The base of a tracking turntable has a bay for electrics that is open underneath. This part closes it.

Positions are from the middle of the opening, x across and y along.
- Two end rails, 10 mm thick, have their outer faces at y = ±365. Each has six M5 threads at y = ±360 and x = ±60, ±180 and ±300.
- Two side ledges have five M5 threads each, at x = ±320 and y = 0, ±120 and ±240.
- Foot pads stand at x = ±335 and limit the width.
- A foam gasket, 3 mm thick when free, lies between frame and part and is pressed to 2 mm.
- A snap-in breather drain needs a 12 mm hole in a wall of about 2 mm.
- One person lying on the floor must be able to hold it up: 5 kg at most.
- It carries only its own weight, in dust and dew.
- 12 a year.

The part is a lid with no load, so weight and a tight edge decide it. I use a flat sheet of 5052 aluminium, 2 mm thick, cut by laser and painted. At 666 x 730 mm it weighs 2.6 kg; the same sheet in steel would weigh 7.6 kg and miss the limit.

The width leaves 2 mm to the foot pads on each side. The length runs flush with the rails' outer faces, so the gasket is covered over the whole 10 mm of rail.

All 22 screw holes are 5.5 mm, which gives the M5 screws 0.25 mm of play each way. That is too little for a welded frame, whose rails and ledges can shift by 1 mm or more; so I ask the frame's designer to have its 22 threads made only after welding, with this sheet, still unpainted, clamped on as the template: spotted through its holes with a 5.5 mm drill, then drilled 4.2 mm and tapped M5. The threads then match the sheet, wherever the rails and ledges have ended up. Along the rails the holes sit 5 mm from the edge, because the threads are in the middle of the rail. That leaves 2.25 mm of metal, enough for a light lid. The breather's 12 mm hole is in the middle. There are no bends, so one laser job makes the whole part.

The part in build123d (millimetres):

```python
"""Pan. x and y start in the middle of the opening, z at the floor: the sheet lies from z = 121 to its top face at 123."""

from typing import NamedTuple
from build123d import *

CLEARANCE = {3: 3.4, 4: 4.5, 5: 5.5, 6: 6.6, 8: 9, 10: 11, 12: 13.5, 16: 17.5}  # ISO 273 medium
COUNTERBORE = {3: 6.5, 4: 8, 5: 10, 6: 11, 8: 14, 10: 18, 12: 20, 16: 26}
HERE, OVER, HALF_TURN = Location(), Rot(180, 0, 0), Rot(0, 0, 180)


class Screws(NamedTuple):
    """Thread, length, the thickness that they clamp, and the places under their heads."""
    m: int
    length: float
    grip: float
    places: list
    kind: str = "ISO4762"


def within(frames, places):
    return [frame * place for frame in frames for place in places]


BOTH = [HERE, HALF_TURN]
DECK_T = 20
DECK_Z = 265
BEAM_W = 200
BEAM_H = 120
BEAM_L = 730
BEAM_X = 435
BEAM_Z = DECK_Z - DECK_T - BEAM_H
BAY = BEAM_X - BEAM_W / 2
RAIL_T = 10
PAN_T = 2
GASKET_T = 2
PAN_TOP = BEAM_Z - GASKET_T
PAN_W = 2 * BAY - 4
BREATHER_D = 12
PAN_PITCH = 120
RAIL_HOLES = [turn * Pos(PAN_PITCH * (k - 2.5), (BEAM_L - RAIL_T) / 2, PAN_TOP - PAN_T) * OVER for turn in BOTH for k in range(6)]
LEDGE_HOLES = [turn * Pos(BAY - 15, PAN_PITCH * (k - 2), PAN_TOP - PAN_T) * OVER for turn in BOTH for k in range(5)]
PAN_SCREWS = Screws(5, 10, PAN_T + GASKET_T, RAIL_HOLES + LEDGE_HOLES, "ISO7380")


def bore(places, d, top, bottom):
    """A hole at each place, between two heights over it."""
    with Locations(*[p * Pos(0, 0, (top + bottom) / 2) for p in places]):
        Cylinder(d / 2, top - bottom, mode=Mode.SUBTRACT)


def clearance_holes(screws, frames=(HERE,), sink=0):
    places = within(frames, screws.places)
    bore(places, CLEARANCE[screws.m], 1, -screws.grip - 1)
    if sink:
        bore(places, COUNTERBORE[screws.m], sink + 1, 0)


with BuildPart() as pan:
    with BuildSketch(Plane.XY.offset(PAN_TOP)):
        RectangleRounded(PAN_W, BEAM_L, 3)
    extrude(amount=-PAN_T)
    clearance_holes(PAN_SCREWS)  # the frame's threads are spotted through these after welding
    bore([HERE], BREATHER_D, PAN_TOP, 0)

result = pan.part
```
